- Rear cover for the column and hip section of a worn arm-support frame. It carries no arm load, but meets knocks, dust and sweat.
- Datum: middle plane y = 0, lower edge z = 0. Angles and radii are from a centre at z = 205, in front of the wearer.
- The front shell meets it on a sphere of 570 mm radius, with 7.6 mm bosses threaded M3 at y/z ±24/260, ±29/141, ±61/107, ±118/98, ±120/20, ±24/363 and ±16/464.
- The frame's screw heads inside reach a radius of 597 mm.
- Hip wings continue from y = ±138.
- A walled slot, 18 mm wide from z = 200 to 342, runs through both shells at y = 0, between frame ribs that stand 25 mm apart.
- A 25 × 46 mm frame block passes out at 21°.
- Buttons of 12 and 16 mm sit at −3.8° and −6.1°, and a 12 mm socket at −8.4°.
- Two 11 mm battery posts pass at −14°, y = ±22, 8 mm up the slope.
- Cable grommets for 10 mm holes: y = ±60, z = 458.
- 200 a year for five years.

A thousand large shells of one shape justify a mould, and ABS takes knocks and sweat.

The outside follows a sphere of 600 mm radius. With a 2.2 mm wall, the inside lies at 597.8 mm, just clear of the frame's screw heads. The sides have 0.8° of draft, and the outer edge is rounded to 15 mm.

The fourteen screws sink into wells, 8.2 mm across at their 2.2 mm floors, so no heads stand out at the wearer's back. Each well ends in a rim that fits 0.8 mm over the front shell's boss. Only the pair at ±24/260 fits closely, with 0.2 mm of play, and locates the shells. The others have 0.6 mm, so uneven shrinkage can't jam them.

The window for the frame block has 0.7 mm of room at each side. Holes for buttons, socket, posts and grommets point along the sphere's radii, or nearly so, not along the mould's draw. They are cut after moulding, which spares the tool its slides.

The part in FreeCAD (millimetres):

```python
"""Rear shell."""

import math
import FreeCAD as App
import Part
from FreeCAD import Vector

BACK_CENTRE = Vector(-451, 0, 205)
BACK_REAR_R, BACK_PART_R = 600, 570
BACK_WALL, BACK_DRAFT = 2.2, 0.8
BACK_REAR_EDGE = 15
BACK_SEAM = 138  # half width at which the hip wings begin
BACK_OUTLINE = [(170, 0, 0), (170, 121, 0), (53, 121, 48), (43, 390, 22), (83, 404, 24), (83, 480, 30)]  # y, z, corner radius
BACK_SLOT_Z, BACK_SLOT_W = (200, 342), 18
BACK_SCREWS = [(24, 260), (29, 141), (61, 107), (118, 98), (120, 20), (24, 363), (16, 464)]  # y, z
WELL_D, WELL_FLOOR, WELL_WALL, BOSS_D, BOSS_PILOT = 9, 2.2, 1.6, 7.6, 0.8
BOSS_PLAY, WELL_HOLE = (0.2, 0.6), 3.6  # the first pair of bosses locates the shells, the others leave room for shrinkage; the hole in a well's floor
STOP_ANGLE, LEVEL_ANGLE, SOCKET_ANGLE = -3.8, -6.1, -8.4  # red button, bright button and battery socket on the column's foot
HEAD_ANGLE, FOOT_ANGLE = 21, -14  # the spine's two blocks, about the centre
LOOM_EXIT, GROMMET = (60, 458), (10, 12.5, 2, 1.8)  # y, z; the grommets' hole, flange, groove and lip
BLOCK_W = 25
BLOCK_L = 46
YOKE_R = 590
YOKE_T = 4
HOLDER_SCREW, HOLDER_BOSS_D = (22, 8), 11


def rounded(points, grow=0.0):
    """A wire in the YZ plane from counterclockwise corners (y, z, radius), its sides moved out by grow."""
    corners = [Vector(0, y, z) for y, z, _ in points]
    ends, arcs = [], []
    for i, (_, _, r) in enumerate(points):
        before = (corners[i] - corners[i - 1]).normalize()
        after = (corners[(i + 1) % len(corners)] - corners[i]).normalize()
        out0, out1 = before.cross(Vector(1, 0, 0)), after.cross(Vector(1, 0, 0))
        corner = corners[i] + (out0 + out1) * (grow / (1 + out0.dot(out1)))
        if not r:
            ends.append((corner, corner))
            continue
        turn = before.cross(after).x
        sign = 1 if turn > 0 else -1
        radius = r + sign * grow
        reach = radius * abs(turn) / (1 + before.dot(after))
        start, end = corner - before * reach, corner + after * reach
        centre = start - out0 * (sign * radius)
        middle = centre + (corner - centre).normalize() * radius
        ends.append((start, end))
        arcs.append((i, Part.Arc(start, middle, end).toShape()))
    arcs = dict(arcs)
    edges = []
    for i in range(len(points)):
        if i in arcs:
            edges.append(arcs[i])
        edges.append(Part.LineSegment(ends[i][1], ends[(i + 1) % len(ends)][0]).toShape())
    return Part.Wire(edges)


def both_sides(half):
    return half + [(-p[0], *p[1:]) for p in half[::-1]]


def pairs(points):
    return [(s * p[0], *p[1:]) for p in points for s in (-1, 1)]


def radial(r, angle):
    """A frame on the back's spheres: z points rearward along the radius, y up the spine, x to the wearer's right."""
    out = Vector(math.cos(math.radians(angle)), 0, math.sin(math.radians(angle)))
    across = Vector(0, 1, 0)
    return App.Placement(BACK_CENTRE + out * r, App.Rotation(across, out.cross(across), out, "ZXY"))


def back_x(r, y, z):
    return BACK_CENTRE.x + math.sqrt(r * r - y * y - (z - BACK_CENTRE.z) ** 2)


def ball(r):
    sphere = Part.makeSphere(r)
    sphere.Placement = App.Placement(BACK_CENTRE, App.Rotation(Vector(0, 0, 1), 180))  # seam away from the shell
    return sphere


def pin_x(y, z, x0, x1, d0, d1):
    """A cone along X."""
    return Part.makeCone(d0 / 2, d1 / 2, x1 - x0, Vector(x0, y, z), Vector(1, 0, 0))


DRAFT = math.tan(math.radians(BACK_DRAFT))


def drafted(section, side, at=95):
    """A prism along X that has its size at x = at and narrows toward side; section(grow) gives its outline."""
    wires = [section(-side * DRAFT * (x - at)).translated(Vector(x, 0, 0)) for x in (0, 170)]
    return Part.makeLoft(wires, True, True)


def back_body(wall=0.0):
    """The body of the rear shell, or with wall the room in it; it reaches past the parting."""
    skin, past = BACK_REAR_R - wall, BACK_PART_R - 8
    prism = drafted(lambda grow: rounded(both_sides(BACK_OUTLINE), grow - wall), 1)
    body = prism.common(ball(skin)).cut(ball(past)).Solids[0]
    on_skin = []
    for e in body.Edges:
        middle = e.valueAt((e.FirstParameter + e.LastParameter) / 2)
        if abs((middle - BACK_CENTRE).Length - skin) < 0.01 and abs(middle.y) < BACK_OUTLINE[0][0] - 8:
            on_skin.append(e)
    return body.makeFillet(BACK_REAR_EDGE - wall, on_skin)


def back_ends():
    corners = both_sides([(BACK_SEAM - 0.3, -30, 0), (BACK_SEAM - 0.3, 520, 0)])
    return drafted(lambda grow: rounded(corners, grow), 1)


def back_slot(wall=0.0):
    (z0, z1), r = BACK_SLOT_Z, BACK_SLOT_W / 2

    def section(grow):
        half = r + wall + grow
        return rounded(both_sides([(half, z0 - wall - grow, half - 0.01), (half, z1 + wall + grow, half - 0.01)]))

    return drafted(section, -1, at=115)


def shell_screws():
    """Where the shells' bosses meet: x, y, z."""
    return [(back_x(BACK_PART_R, y, z), y, z) for y, z in pairs(BACK_SCREWS)]


def shell_features():
    """What stands in the shell's room, what the cavity half forms and what the core half forms."""
    slope = 2 * DRAFT
    clip = back_body(1.0)
    inside = [back_slot(BACK_WALL).common(clip).cut(ball(BACK_PART_R))]
    openings, cored = [back_slot()], []
    for x, y, z in shell_screws():
        tube = WELL_D + 2 * WELL_WALL - 0.8
        inside.append(pin_x(y, z, x - BOSS_PILOT, x + 45, tube, tube + 45 * slope).common(clip))
        openings += [pin_x(y, z, x + WELL_FLOOR, x + 45, WELL_D - 0.8, WELL_D - 0.8 + 43 * slope),
                     pin_x(y, z, x, x + WELL_FLOOR, WELL_HOLE, WELL_HOLE + 0.1)]
        seat = BOSS_D + BOSS_PLAY[(abs(y), z) != BACK_SCREWS[0]]
        cored.append(pin_x(y, z, x - 2, x, seat + 0.2, seat))

    middle = radial(BACK_REAR_R - 1, HEAD_ANGLE).Base
    high = BLOCK_L / 2 * math.cos(math.radians(HEAD_ANGLE)) + 2.5

    def window(grow):
        half = BLOCK_W / 2 + 0.7 + grow
        return rounded(both_sides([(half, middle.z - high - grow, 1), (half, middle.z + high + grow, 1)]))

    openings.append(drafted(window, -1, at=middle.x))
    return inside, openings, cored


def shell_moulding():
    inside, openings, cored = shell_features()
    shell = back_body().cut(ball(BACK_PART_R))
    shell = shell.cut(back_body(BACK_WALL))
    shell = shell.common(back_ends())
    shell = shell.multiFuse([s for feature in inside for s in feature.Solids]).removeSplitter()
    return shell.cut(openings + cored)


def holder_screws():
    return [radial(YOKE_R + YOKE_T, FOOT_ANGLE) * App.Placement(Vector(x, y, 0), App.Rotation())
            for x, y in pairs([HOLDER_SCREW])]


def loom_exits():
    """On the rear shell's outer face, left and right."""
    y, z = LOOM_EXIT
    places = [Vector(back_x(BACK_REAR_R, y, z), s * y, z) for s in (-1, 1)]
    return [App.Placement(at, App.Rotation(Vector(0, 0, 1), at - BACK_CENTRE)) for at in places]


def panel_holes():
    holes = [(radial(BACK_REAR_R, angle), d) for angle, d in ((STOP_ANGLE, 12.2), (LEVEL_ANGLE, 16.2), (SOCKET_ANGLE, 12.2))]
    raised = App.Placement(Vector(0, 0, 6.5), App.Rotation())
    return holes + [(place * raised, HOLDER_BOSS_D + 0.5) for place in holder_screws()] + [(place, GROMMET[0]) for place in loom_exits()]


shell = shell_moulding()
for place, d in panel_holes():
    hole = Part.makeCylinder(d / 2, 5)
    hole.Placement = place * App.Placement(Vector(0, 0, -4), App.Rotation())
    shell = shell.cut(hole)

result = shell
Part.show(result)
```
